The plug closes the foot of a gripper's air cylinder and joins it to the sliding stem below. Datum: the slider's top face, z up.

Below, the slider has a 17 mm bore, 8.5 mm deep. There a hollow rod ends in a 13 mm shoulder and an M10 x 1 stud, 11 mm long, with an O-ring of 1 mm cord at its root. Above, the cylinder is 30 mm outside and has an M27 x 1 female thread; its foot stands at z = 1.

Air at up to 8 bar comes up the rod and must pass into a 6 mm tube that hangs from the piston. The tube's end moves between z = 5 and -5, sealed. The piston has to stop at z = 10, with up to 270 N. A return spring, 24 mm outside and 20.8 mm inside, stands at z = 7.5.

The gripper takes 100 N sideways at z = 62. Make 1,200 a year.

Two threads, a spigot and a sliding seal must share one axis, so the plug is turned from 6061-T6 bar.

A flange 1 mm thick sits between slider and cylinder. Below it, a 16.94 mm spigot fills the slider's bore for its full 8.5 mm and holds it true. Its end seats on the rod's shoulder, which takes the side load. Above it is the M27 x 1 thread, up to z = 7.5, where the spring stands. A 20 mm boss centres the spring and ends at z = 10, where it stops the piston.

The M10 thread starts behind a plain mouth, 1.8 mm deep, for the rod's O-ring. Beyond it, a 6.3 mm way takes the moving tube. The groove for the tube's O-ring lies at z = 6.5 to 8.5, above the tube's highest end at z = 5, so the seal never loses it.

Two 2.5 mm holes in the flange's underside take a pin spanner. The slider covers them afterwards.

The model, in FreeCAD:

```python
"""Rear plug."""

from math import radians, sqrt, tan

import FreeCAD as App
import Part
from FreeCAD import Vector

BODY_D = 30
BODY_THREAD = 27
SLIDER_ROOF = 8.5
ROD_STUD = 10
FLANGE_T, PLUG_TAIL, PLUG_THREAD, PLUG_H, PLUG_BOSS, PLUG_PINS = 1, 17, 7.5, 10, 20, 10.5
FEED_D = 6
FEED_WAY = 6.3
FEED_SEAL_Z = 6.5
PLUG_MOUTH, PLUG_TAPPED, PLUG_DRILLED = 1.8, 12.5, 14  # from the tail's face


def bevelled(points):
    """Corners (r, z) of a turned contour; a third number is the chamfer on that corner."""
    out = []
    for k, (r, z, *size) in enumerate(points):
        if not size:
            out.append((r, z))
            continue
        before = points[k - 1][:2] if k else (r + (1 if size[0] < 0 else -1), z)
        after = points[k + 1][:2] if k + 1 < len(points) else (r + (1 if size[0] < 0 else -1), z)
        for a, b in (before, after):
            length = sqrt((a - r) ** 2 + (b - z) ** 2)
            out.append((r + (a - r) * abs(size[0]) / length, z + (b - z) * abs(size[0]) / length))
    return out


def section(corners):
    """Face in the XZ plane through the corners (r, z)."""
    points = [Vector(r, 0, z) for r, z in corners]
    return Part.Face(Part.makePolygon(points + points[:1]))


def lathe_section(points):
    """Half section between a contour and the z axis. A negative chamfer at an end opens outward, as at a bore's mouth."""
    contour = bevelled(points)
    ends = [(0, z) for r, z in (contour[-1], contour[0]) if r]
    return section(contour + ends)


def groove_section(d0, d1, z0, z1):
    return section([(d0 / 2, z0), (d1 / 2, z0), (d1 / 2, z1), (d0 / 2, z1)])


def turned(face):
    """Full turn of a half section about the z axis."""
    return face.revolve(Vector(0, 0, 0), Vector(0, 0, 1), 360)


def thread_mouth(d, z, depth):
    """The plain, chamfered lead-in of an inside thread."""
    return [(d / 2 + 0.1, z, -0.3), (d / 2 + 0.1, z + depth), (d / 2, z + depth)]


def point(d):
    """Length of a 118 degree drill's point."""
    return d / 2 / tan(radians(59))


def drilled(d, depth):
    """A drilled hole from z = 0 down, with its point."""
    return turned(lathe_section([(d / 2, 0.5), (d / 2, -depth), (0, -depth - point(d))]))


PLUG_OUTSIDE = [(PLUG_TAIL / 2 - 0.03, -SLIDER_ROOF, 0.4), (PLUG_TAIL / 2 - 0.03, 0), (BODY_D / 2, 0), (BODY_D / 2, FLANGE_T), (BODY_THREAD / 2, FLANGE_T), (BODY_THREAD / 2, PLUG_THREAD, 0.7),
                (PLUG_BOSS / 2, PLUG_THREAD), (PLUG_BOSS / 2, PLUG_H, 0.3)]
PLUG_INSIDE = [*thread_mouth(ROD_STUD, -SLIDER_ROOF, PLUG_MOUTH), (ROD_STUD / 2, PLUG_TAPPED - SLIDER_ROOF), (ROD_STUD / 2 - 0.5, PLUG_TAPPED - SLIDER_ROOF), (ROD_STUD / 2 - 0.5, PLUG_DRILLED - SLIDER_ROOF),
               (FEED_WAY / 2, PLUG_DRILLED - SLIDER_ROOF), (FEED_WAY / 2, PLUG_H, -0.4)]
PLUG_GROOVES = [(BODY_THREAD - 1.6, BODY_THREAD, FLANGE_T, FLANGE_T + 1.6), (FEED_D, FEED_D + 2.4, FEED_SEAL_Z, FEED_SEAL_Z + 2)]

plug = turned(lathe_section(PLUG_OUTSIDE))
plug = plug.cut(turned(lathe_section(PLUG_INSIDE)))
for groove in PLUG_GROOVES:
    plug = plug.cut(turned(groove_section(*groove)))
for x in (-PLUG_PINS, PLUG_PINS):
    upward = App.Placement(Vector(x, 0, 0), App.Rotation(Vector(1, 0, 0), 180))
    plug = plug.cut(drilled(2.5, 3).transformed(upward.toMatrix()))  # for a pin spanner

result = plug.removeSplitter()
Part.show(result)
```
